- Carries a glass encoder disc on the end of a motor's shaft.
- Datum: rear face of the rear bearing's inner ring; distances run rearward.
- Shaft stub: 9.98 mm, ends at 5.8 mm, M3 thread 7.5 mm deep in its end.
- A shim of 0.1 to 1 mm, nominally 0.5, lies on the ring.
- Disc: 32 mm outside, 10.4 mm bore, 1 mm thick, underside at 8.85 mm. It is shifted by up to 0.2 mm to centre its lines, then bonded.
- Fixed parts round the hub: 16.6 mm hole, up to 6.2 mm.
- Circuit board at 17 mm.
- The hub must also clamp the inner ring on the shaft.
- Up to 4500 r/min, 95 °C. The detector stands on aluminium.
- Wanted: 50,000 a year.

A wobbling disc changes the optical gap on every turn. So the bore, the end face and the disc's seat are cut in one chucking, from 6061-T6 bar, which expands like the detector's support.

With the nominal shim the hub needs 8.85 - 0.5 = 8.35 mm from end face to disc seat. It is 16 mm across, which leaves 0.3 mm in the fixed hole as a barrier to grease and dust, and a seat 2.8 mm wide to bond the glass.

The 10 mm bore is 6 mm deep. The stub ends short of its floor even with the thinnest shim, so an M3 x 12 screw through the middle presses hub, shim and inner ring together, with about 6 mm of thread engaged.

A 10 mm pilot guides the disc on and leaves the 0.2 mm each way for centring. It stands 2.6 mm high.

The model, in build123d:

```python
"""Disc hub. Origin on the face that carries the disc; z runs rearward.

Names that end in _AT are distances behind the motor's mounting face, which lies 92 mm ahead of the brief's datum."""

from build123d import *

LEAD_IN = 0.3
M3_CLEAR = 3.4
STUB_D = 10
REAR_BEARING = (12, 28, 8)
REAR_BEARING_AT = 84
REAR_FLOOR_AT = REAR_BEARING_AT + REAR_BEARING[2]
BASE_AT = 92.6
BASE_T = 5.6
DETECTOR_AT, DETECTOR_T = BASE_AT + BASE_T, 1
SENSOR, MASK = (5, 5, 0.9), (5, 5, 0.5)
OPTICAL_GAP, SHIM = 0.25, (STUB_D, 16, 0.5)  # the gap is set by the shim under the hub, picked from 0.1 to 1 in steps of 0.05
SENSOR_AT = DETECTOR_AT + DETECTOR_T
MASK_AT = SENSOR_AT + SENSOR[2]
DISC_AT = MASK_AT + MASK[2] + OPTICAL_GAP
DISC_HUB_D = 16
DISC_HUB_GRIP = 6
DISC_PILOT_D = 10
DISC_PILOT_HIGH = 2.6
DISC_HUB_LONG = DISC_AT - REAR_FLOOR_AT - SHIM[2]
UP = (Align.CENTER, Align.CENTER, Align.MIN)
DOWN = (Align.CENTER, Align.CENTER, Align.MAX)


def rim(part, radius, z):
    """The circular edge of that radius at that z."""
    return part.edges().filter_by(GeomType.CIRCLE).filter_by(lambda e: abs(e.radius - radius) < 0.004 and (e.arc_center - Vector(0, 0, z)).length < 0.004)


with BuildPart() as hub:
    Cylinder(DISC_HUB_D / 2, DISC_HUB_LONG, align=DOWN)
    Cylinder(DISC_PILOT_D / 2, DISC_PILOT_HIGH, align=UP)
    with Locations((0, 0, -DISC_HUB_LONG)):
        Cylinder(STUB_D / 2, DISC_HUB_GRIP, align=UP, mode=Mode.SUBTRACT)
    Hole(M3_CLEAR / 2)
    chamfer(rim(hub, STUB_D / 2, -DISC_HUB_LONG) + rim(hub, DISC_HUB_D / 2, -DISC_HUB_LONG) + rim(hub, DISC_PILOT_D / 2, DISC_PILOT_HIGH), LEAD_IN)

result = hub.part
```
